The last gear wheel of a robot's forearm drive sits on a hollow shaft, so its play reaches the tool undivided.

1. Datum: the wheel's rear face, z = 0, where a nut presses. A bearing ring of 50 mm bore takes the pressure at z 31.
2. Shaft: 44.03 mm, with a low key 12 × 6 mm, 24 mm long, sunk 3.9 mm in the shaft.
3. Mating pinion: 14 teeth, module 1.25, profile shift +0.3, centre distance 74.375 mm, from z −1.5 to 16.5.
4. Ratio 7.5 to 1.
5. On the pinion's axis a larger wheel of 93.4 mm diameter turns, from z 16.5 to 26.5.
6. Torque: 85 N m rated, 170 N m peak.
7. This mesh may add 3 minutes of arc of play. It runs in grease.
8. 500 a year.

The ratio asks for 105 teeth, with a shift of −0.3 to suit the pinion. At peak the teeth carry 170/0.0656 = 2.6 kN. A face of 15 mm stays 1.5 mm clear of the neighbouring wheel and sees roughly 310 MPa at the tooth root.

Play decides the steel. Quenching would distort the wheel, and grinding it afterwards costs more. 31CrMoV9 is hobbed and then nitrided, without a quench, so the pair can be cut with 0.05 mm of play. On a 65.6 mm radius that is 2.6 minutes.

The hub reaches to z 31 and passes the larger wheel, whose rim comes within 27.7 mm of the shaft's axis. A hub of 54 mm clears it by 0.7 mm. The low key leaves 1.9 mm of hub at the keyway's corners. The 44 mm bore is pressed on the shaft, so the key adds no play.

The part in CadQuery (millimetres):

```python
"""J4 wheel."""

import math
import cadquery as cq

LEAD_IN = 0.5


def polar(radius, angle):
    return (radius * math.cos(math.radians(angle)), radius * math.sin(math.radians(angle)))


J4_WHEEL = dict(module=1.25, teeth=105, start=0, end=15, shift=-0.3)
J4_WHEEL_LEVEL = 104.5
SPINDLE_SEAT = 44
J4_BEARING_LEVEL = 135.5

LOW_KEYS = {12: (6, 3.9)}  # DIN 6885-3, for a thin hub: height, and depth in the shaft


def keyway_reach(bore, width):
    height, depth = LOW_KEYS[width]
    return round(bore / 2 - depth + height + 0.3, 1)


PRESSURE_ANGLE = 20
BACKLASH = 0.025  # this pair's play reaches the forearm undivided: it is nitrided, without a quench


def tip_diameter(gear):
    return gear["module"] * (gear["teeth"] + 2 + 2 * gear["shift"])


def tooth_gaps(gear):
    """The involute gaps of a gear about z; a tooth stands on +x."""
    m, z, angle = gear["module"], gear["teeth"], math.radians(PRESSURE_ANGLE)
    pitch, root, tip = m * z / 2, m * (z / 2 - 1.25 + gear["shift"]), tip_diameter(gear) / 2 + 0.2
    base = pitch * math.cos(angle)
    involute = lambda a: math.tan(a) - a
    half_tooth = (m * (math.pi / 2 + 2 * gear["shift"] * math.tan(angle)) - BACKLASH) / (2 * pitch) + involute(angle)
    half_gap = lambda r: math.degrees(math.pi / z - half_tooth + involute(math.acos(base / r)))
    radii = [root + (tip - root) * share for share in (0, 0.15, 0.4, 0.7, 1)]
    left, right = [[polar(r, side * half_gap(r)) for r in radii] for side in (1, -1)]
    gap = (
        cq.Workplane("XY", origin=(0, 0, gear["start"]))
        .moveTo(*left[0])
        .spline(left[1:], includeCurrent=True)
        .threePointArc((tip, 0), right[-1])
        .spline(right[-2::-1], includeCurrent=True)
        .close()
        .extrude(gear["end"] - gear["start"])
        .val()
    )
    return cq.Workplane("XY").polarArray(0, 180 / z, 360, z).eachpoint(lambda loc: gap.moved(loc))


J4_WHEEL_HUB = J4_BEARING_LEVEL - J4_WHEEL_LEVEL
SPINDLE_KEY = (12, 24)

# blank with its hub and bore
wheel = (
    cq.Workplane("XY")
    .circle(tip_diameter(J4_WHEEL) / 2)
    .extrude(J4_WHEEL["end"])
    .faces(">Z")
    .workplane()
    .circle(54 / 2)
    .extrude(J4_WHEEL_HUB - J4_WHEEL["end"])
    .faces(">Z")
    .workplane()
    .hole(SPINDLE_SEAT)
)
wheel = wheel.faces(">Z").edges().chamfer(LEAD_IN)
wheel = wheel.faces("<Z").edges(cq.selectors.RadiusNthSelector(0)).chamfer(LEAD_IN)

# DIN 6885 keyway along z, on the +x side of the bore
keyway = cq.Workplane("XY").box(
    keyway_reach(SPINDLE_SEAT, SPINDLE_KEY[0]), SPINDLE_KEY[0], J4_WHEEL_HUB, centered=(False, True, False)
)
wheel = wheel.cut(keyway)

wheel = wheel.cut(tooth_gaps(J4_WHEEL))

result = wheel
```
